- Holds two small gearmotors in line with two rotary oil valves inside a prosthetic knee's sealed housing.
- Datum: the line through both valve axes; x is measured from the knee's centre plane, z upward. The valves are at x 1.5 and -11.5.
- Each motor has a face 10 mm wide and 12 mm high, a 4 mm collar 0.7 mm tall, and two M1.6 threads 3.2 mm deep at z ±4.5. Screws are M1.6 x 4 with heads 3 mm across and 1.6 mm high.
- On the valve side the part rests on three 6 mm spacers for M3 screws, at (13, -3), (13, 4) and (-14.5, 11.5).
- Couplings of 10 mm diameter turn on the valve axes, 0.8 mm from the spacer plane. Each turns its valve by a pin in a slot, which allows a small offset.
- Room: x ±18.5; a shelf at z -8.5; a battery holder from z 9 upward, between x ±11.1.
- Peak motor torque is 0.045 N m. 1,500 a year.

Torque is tiny here; position and room decide the shape. I mill a flat plate of 7075, 3.5 mm thick, so that the collar holes of 4.1 mm and the screw holes come from one setting and the motors stand at the valves' spacing. The plate's own holes of 3.4 mm leave it 0.2 mm of play to each side on its M3 screws; the couplings' slots pass that offset without binding.

The couplings turn only 0.8 mm away and sweep over the motor screws, whose heads are 1.6 mm high. The heads therefore lie in counterbores 1.9 mm deep. That leaves 1.6 mm of plate under them, and an M1.6 x 4 screw reaches 2.4 mm into the motor without touching the bottom.

The battery holder blocks the middle above z 9. The plate stops at z 7.4 there, and a tab at the left runs up beside the holder to z 15 for the third spacer. Corners have a radius of 2.2 mm, which an ordinary end mill leaves in the inside corner as well.

The model, in FreeCAD:

```python
"""Motor plate, lying flat: the model's y is the brief's z, with y = 0 on the valve axes.
The model's z = 0 lies on the spacers, and its z runs toward the motors.
Heights in the constants count from the knee's lower end, with the valve axes at 110;
only MOTOR_SCREW_Z counts from the valve axes."""

import FreeCAD as App
import Part
from FreeCAD import Vector

BLOCK_HALF = 18
VALVE_X = {"bending": 1.5, "straightening": -11.5}
VALVE_Z = 110
PLATE_SCREWS = [(13, 107), (13, 114), (-14.5, 121.5)]  # x, z
PLATE_THICK = 3.5
PLATE_BOTTOM = 102.5
MOTOR_SCREW_Z = 4.5
PLATE_HOLES = (3.4, 4.1, (1.8, 3.3, 1.9))  # for its own screws, the motors' collars, and their counterbored screws
PLATE_TOP = [(18, 117.4), (-11.3, 117.4), (-11.3, 125), (-18, 125)]
SIDES = (-1, 1)


def plate_outline(bottom):
    corners = [(-BLOCK_HALF, bottom), (BLOCK_HALF, bottom), *PLATE_TOP]
    points = [Vector(x, z - VALVE_Z, 0) for x, z in corners]
    return Part.Face(Part.makePolygon(points + points[:1]))


screw, collar, (motor_screw, head, head_depth) = PLATE_HOLES

part = plate_outline(PLATE_BOTTOM).extrude(Vector(0, 0, PLATE_THICK))
upright = [e for e in part.Edges if abs(e.CenterOfMass.z - PLATE_THICK / 2) < 1e-4]
part = part.makeFillet(2.2, upright)

holes = []
for x, z in PLATE_SCREWS:
    holes.append(Part.makeCylinder(screw / 2, PLATE_THICK, Vector(x, z - VALVE_Z, 0)))
for x in VALVE_X.values():
    holes.append(Part.makeCylinder(collar / 2, PLATE_THICK, Vector(x, 0, 0)))
    for s in SIDES:
        at = Vector(x, s * MOTOR_SCREW_Z, 0)
        holes.append(Part.makeCylinder(motor_screw / 2, PLATE_THICK, at))
        holes.append(Part.makeCylinder(head / 2, head_depth, at))

for hole in holes:
    part = part.cut(hole)

result = part
Part.show(result)
```
